Finger and drive lever of a pneumatic gripper. Datum: pivot (0, 0), jaw closed, tip toward -y. One shape serves both sides, turned over about y.

- Axle 6.94 mm, shared by both jaws, in a 4.15 mm slot.
- Swing: 11° open to 2° past the middle. Housing stops: x = 6.8 just beyond y = 4.8 (open); y = 4.8 (closed).
- Piston: 4 mm radius dome on y = 9.7, 30 N along +x; crown at x = 7.0 open, about 9.0 closed.
- Pad: 16 × 4 × 1.4 mm, face on x = 0, centred at y = -18.8. Three studs, 6 mm apart about y = -18.3: necks 1.9 × 1.2 mm, heads 2.6 mm.
- Spring: 3.1 mm across, ending at (7, -6.4) with the jaw open.
- M2.5 screw in the back.
- Tip: y = -25 or beyond; 50 N knock outward or sideways.
- Room: x = 12; fingers pass 5 mm gaps.
- 3,000 a year.

Two copies must share one axle inside 4.15 mm. The jaw is 4 mm thick, and its 7 mm bored ring is 1.95 mm thick, so a turned-over copy laps onto it. 7075-T6 flat bar is milled from both faces, then drilled from the edges.

The tail's root lies flat on the open stop. Beyond a knee its face leans 5° further out, so the piston's lever grows from 10.0 to 11.1 mm as the jaw closes. A horn on the ring makes the closing stop.

The finger tapers to 1 mm of metal at the tip, y = -27. Behind each stud hole a 2.7 mm counterbore leaves 1.3 mm of metal, which draws the 1.2 mm neck tight.

The spring sits in a 3.3 mm pocket whose mouth flares toward the tip, as the spring bends when the jaw closes. The M2.5 hole breaks into this pocket. That is a weak section: 50 N × 18 mm / 6.2 mm³ = 145 MPa, well below yield.

CAD program (build123d, mm):

```python
"""Jaw."""

from math import acos, atan2, cos, degrees, radians, sin, sqrt, tan
from build123d import *

LEAD = 0.3                  # lead-in of bores and spigots
WEB_Y = 4.8                 # floor of the jaw slot, and each jaw's closing stop
WEB_X = 6.8                 # the web round the cylinder and its lead-ins reaches this far each way, and the open jaws stop here
PIVOT_D = 7
OPEN = 11                   # each jaw's swing from the middle, which opens the tips to 10 mm
OVERRUN = 2                 # its swing past the middle, up to its stop, for worn pads and a sprue off centre
JAW_T = 4
JAW_EDGE = 0.15
TIP_Y = -27                 # the gripper is 55.7 long open, 56.5 closed
TIP_T = 1
HEEL = (9.5, -3)            # corner of the jaw's back
TAIL_X = 10.3               # 20.6 mm over the closed tails
TAIL_Y = 10
TAIL_R = 0.4
KNEE_Y = 7                  # the open jaw's tail lies along the web up to here
TAIL_LEAN = 5               # then its face leans outward, which lengthens the piston's lever as the jaw closes
NECK_Y = 2.9                # rear edge of the open jaw, where it passes the web
JAW_FILLET = 1.8
RING_R = 4.65
HORN_X = 4.8                # a horn on the ring meets the slot's floor this far beyond the middle
HORN_R = 1
LAP_R = 4.85                # room for the other jaw's ring
LAP_PLAY = 0.05
SENSOR_D = 2.5              # M2.5, ISO 261, for the sensor holder of other versions
SENSOR_FROM_HEEL = 5.5
SENSOR_SINK_D = 2.7
SENSOR_DEPTH = 3.6          # through, into the spring's pocket
PAD_T = 1.4
STUD_Y = -18.3              # middle stud, on the jaw
STUD_PITCH = 6
STUD_D = 1.9
STUD_GRIP = 1.3             # metal under each head, short so that no stud buckles as it is pushed in
HEAD_LENGTHS = (1.8, 2.9, 4.7)      # from the tip to the root
HEAD_SEAT_D = 2.7
SPRING_L = 14
SPRING_Y = -6.4
POCKET_D = 3.3
FLARE_D = 3.175             # the pocket's mouth flares toward the tip: a lead-in, and room for the bent spring
FLARE_ANGLE = 15
FLARE_FROM_FLOOR = 2.5


def turned(point, angle):
    """A point of the XY plane, turned about the pivot."""
    x, y, a = *point, radians(angle)
    return x * cos(a) - y * sin(a), x * sin(a) + y * cos(a)


def polar(radius, angle):
    return turned((radius, 0), angle)


def rim(part, d, z):
    """The circular edge of this diameter at this height."""
    return part.edges().filter_by(GeomType.CIRCLE).filter_by(lambda e: abs(2 * e.radius - d) + abs(e.arc_center.Z - z) < 0.001)


def corner(sketch, at):
    return sketch.vertices().sort_by_distance(at)[0]


HORN = Vector(turned((-HORN_X, WEB_Y - HORN_R), OVERRUN))               # centre of the horn's round end
HORN_ANGLE = degrees(atan2(HORN.Y, HORN.X))
HORN_SPREAD = degrees(acos((RING_R - HORN_R) / HORN.length))            # its flanks leave the ring this far to each side
LAP_ANGLE = 180 - HORN_ANGLE - HORN_SPREAD - OPEN                       # where the other jaw's front flank does, both open
STUDS = [((i - 1) * STUD_PITCH, head) for i, head in enumerate(HEAD_LENGTHS)]
BACK = (Vector(PAD_T + TIP_T, TIP_Y) - Vector(HEEL)).normalized()
SENSOR_PLANE = Plane(origin=Vector(HEEL) + BACK * SENSOR_FROM_HEEL, x_dir=BACK, z_dir=(-BACK.Y, BACK.X, 0))
POCKET_PLANE = Plane(origin=turned((SPRING_L / 2, SPRING_Y), -OPEN), x_dir=(0, 0, 1), z_dir=turned((-1, 0), -OPEN))


def hub_outline():
    """The ring, drawn out into the horn that ends the closing swing."""
    apex = polar(RING_R / cos(radians(HORN_SPREAD)), HORN_ANGLE)
    with BuildSketch() as outline:
        with BuildLine():
            rear, front = polar(RING_R, HORN_ANGLE - HORN_SPREAD), polar(RING_R, HORN_ANGLE + HORN_SPREAD)
            Polyline(rear, apex, front)
            ThreePointArc(front, polar(-RING_R, HORN_ANGLE), rear)
        make_face()
        fillet(corner(outline, apex), HORN_R)
    return outline.sketch


def jaw_outline():
    """Finger, hub and tail. The tail's root lies flat on the web when the jaw is open; the piston bears beyond its knee."""
    tail = (TAIL_X + TAIL_R * (TAIL_X - HEEL[0]) / (TAIL_Y - HEEL[1]), TAIL_Y)
    knee = turned((WEB_X, KNEE_Y), -OPEN)
    toe = (knee[0] + (TAIL_Y - knee[1]) * tan(radians(OPEN + TAIL_LEAN)), TAIL_Y)
    neck = turned((WEB_X, NECK_Y), -OPEN)
    ring_rear = turned((sqrt(RING_R**2 - NECK_Y**2), NECK_Y), -OPEN)
    ring_front = (PAD_T, -sqrt(RING_R**2 - PAD_T**2))
    with BuildSketch() as outline:
        Polygon((PAD_T, TIP_Y), (PAD_T + TIP_T, TIP_Y), HEEL, tail, toe, knee, neck, turned((0, NECK_Y), -OPEN), (PAD_T, 0), align=None)
        add(hub_outline())
        fillet([corner(outline, at) for at in (ring_front, ring_rear, neck)], JAW_FILLET)
        fillet([corner(outline, at) for at in (tail, toe)], TAIL_R)
    return outline.sketch


def lap_wall(inset=0):
    """Three points of the lap's wall on the open jaw: along the other jaw's horn, then in line with the tail's root."""
    r, x, a = LAP_R - inset, WEB_X - inset, radians(LAP_ANGLE)
    return [polar(r, LAP_ANGLE), (x, (r - x * cos(a)) / sin(a)), (x, KNEE_Y)]


def lap_outline():
    """Room for both hubs, carried over the ring's front fillet so that it leaves no feather edge."""
    flank, bend, end = lap_wall()
    points = [flank, bend, end, *((-x, y) for x, y in (end, bend, flank))]
    with BuildSketch() as outline:
        Polygon(*(turned(point, -OPEN) for point in points), align=None)
        fillet(corner(outline, turned(bend, -OPEN)), JAW_FILLET)
        Circle(LAP_R)
        with Locations((PAD_T, 0)):
            Rectangle(RING_R, 2 * RING_R, align=Align.MAX)
    return outline.sketch


with BuildPart() as jaw:
    extrude(jaw_outline(), amount=JAW_T / 2, both=True)
    faces = jaw.faces().sort_by(Axis.Z)
    chamfer(faces[0].edges() + faces[-1].edges(), JAW_EDGE)
    # Half lap and pivot bore
    with BuildSketch(Plane.XY.offset(-LAP_PLAY)):
        add(lap_outline())
    extrude(amount=JAW_T, mode=Mode.SUBTRACT)
    Hole(PIVOT_D / 2)
    chamfer(rim(jaw, PIVOT_D, -LAP_PLAY) + rim(jaw, PIVOT_D, -JAW_T / 2), LEAD)
    # Stud holes: a lead-in on the pad's side, a counterbore for the head
    with Locations(Plane((PAD_T, STUD_Y, 0), x_dir=(0, 1, 0), z_dir=(-1, 0, 0))):
        with GridLocations(STUD_PITCH, 0, len(STUDS), 1):
            CounterSinkHole(STUD_D / 2, STUD_D / 2 + LEAD, depth=STUD_GRIP, counter_sink_angle=90)
    with BuildSketch(Plane((PAD_T + STUD_GRIP, STUD_Y, 0), x_dir=(0, 1, 0), z_dir=(1, 0, 0))):
        with GridLocations(STUD_PITCH, 0, len(STUDS), 1):
            Circle(HEAD_SEAT_D / 2)
    extrude(amount=TAIL_X, mode=Mode.SUBTRACT)
    # Spring pocket, with its flared mouth
    with BuildSketch(POCKET_PLANE):
        Circle(POCKET_D / 2)
    extrude(amount=SPRING_L / 2, mode=Mode.SUBTRACT)
    with BuildSketch(POCKET_PLANE.offset(FLARE_FROM_FLOOR)):
        Circle(FLARE_D / 2)
    extrude(amount=SPRING_L / 2, dir=POCKET_PLANE.z_dir.rotate(Axis.Z, FLARE_ANGLE), mode=Mode.SUBTRACT)
    # Countersunk, tapped hole for a sensor holder, square to the back
    with Locations(SENSOR_PLANE):
        CounterSinkHole(SENSOR_D / 2, SENSOR_SINK_D / 2, depth=SENSOR_DEPTH, counter_sink_angle=90)

result = jaw.part
```
